- Closes the end of a sheet-metal hood over a robot's servo motor, and carries the cooling fan.
- Hood: an eight-sided shell of 1.52 mm steel sheet, 216 mm across its four main flats. Those are 146 mm long and joined by 45° corners; outside bend radius 3.5 mm.
- Fan: 120 mm square, 304 g, centred on the hood's axis, with four M4 screws on a 105 mm square. Its bore is 115.6 mm, its hub 54 mm, and its blades turn about 2 mm behind the end.
- Air must pass freely, but no finger may reach the blades.
- People touch the edges when they lift the hood off.
- Dusty hall; 600 a year.

This piece is a flat sheet with a grille, and 600 a year don't pay for a stamping tool. It is cut by laser from DC01, which welds readily to the hood's steel and is painted with it.

The outline repeats the hood's octagon, 216 mm across, with corners rounded 3.5 mm like the shell's bends, so the edges run flush.

Ring slots 4 mm wide keep even a pressed fingertip off the blades. ISO 13857 asks for 2 mm between such slots and the blades, and here there are about 4 mm from the outer face. For slots 5 mm wide it asks for 10 mm, which would be missed by 6 mm. The slots lie 7 mm apart, which leaves 3 mm webs, and two crossing spokes of 4 mm tie the rings together. In front of the blades, between hub and bore, about 4740 of 8200 mm² stay open. Four 4.5 mm holes take the fan's screws, outside the slots.

The sheet is 1.9 mm thick. That carries the fan, and is stiff enough for the blank to be tumbled, which takes the burrs off all those slots at once.

CAD program (CadQuery, mm):

```python
"""Cover end."""

import cadquery as cq

CLEARANCE = {3: 3.4, 4: 4.5, 5: 5.5, 6: 6.6, 8: 9, 10: 11, 12: 13.5, 16: 17.5}


def grid(xs, ys):
    return [(x, y) for x in xs for y in ys]


def square(frame, corner):
    h, c = frame / 2, frame / 2 - corner
    return [(h, -c), (h, c), (c, h), (-c, h), (-h, c), (-h, -c), (-c, -h), (c, -h)]


COVER_HALF = 108
COVER_FLAT = 73
COVER_T = 1.52
COVER_BEND = 2
COVER_END_T = 1.9  # carries the fan, and is stiff enough to be tumbled
GRILLE_RADII, GRILLE_SLOT, GRILLE_SPOKE = range(14, 63, 7), 4, 4  # through wider slots a fingertip could reach the blades
FAN_BOLT_SIZE, FAN_BOLTS = 4, grid((-52.5, 52.5), (-52.5, 52.5))

slots = cq.Workplane("XY")
for r in GRILLE_RADII:
    slots = slots.add(
        cq.Workplane("XY").circle(r + GRILLE_SLOT / 2).circle(r - GRILLE_SLOT / 2).extrude(COVER_END_T)
    )
slots = (
    slots.combine()
    .cut(cq.Workplane("XY").rect(2 * COVER_HALF, GRILLE_SPOKE).extrude(COVER_END_T))
    .cut(cq.Workplane("XY").rect(GRILLE_SPOKE, 2 * COVER_HALF).extrude(COVER_END_T))
)

end = (
    cq.Workplane("XY")
    .polyline(square(2 * COVER_HALF, COVER_HALF - COVER_FLAT))
    .close()
    .extrude(COVER_END_T)
    .edges("|Z")
    .fillet(COVER_BEND + COVER_T)
    .cut(slots)
    .faces(">Z")
    .workplane(origin=(0, 0, 0))
    .pushPoints(FAN_BOLTS)
    .hole(CLEARANCE[FAN_BOLT_SIZE])
)

result = end
```
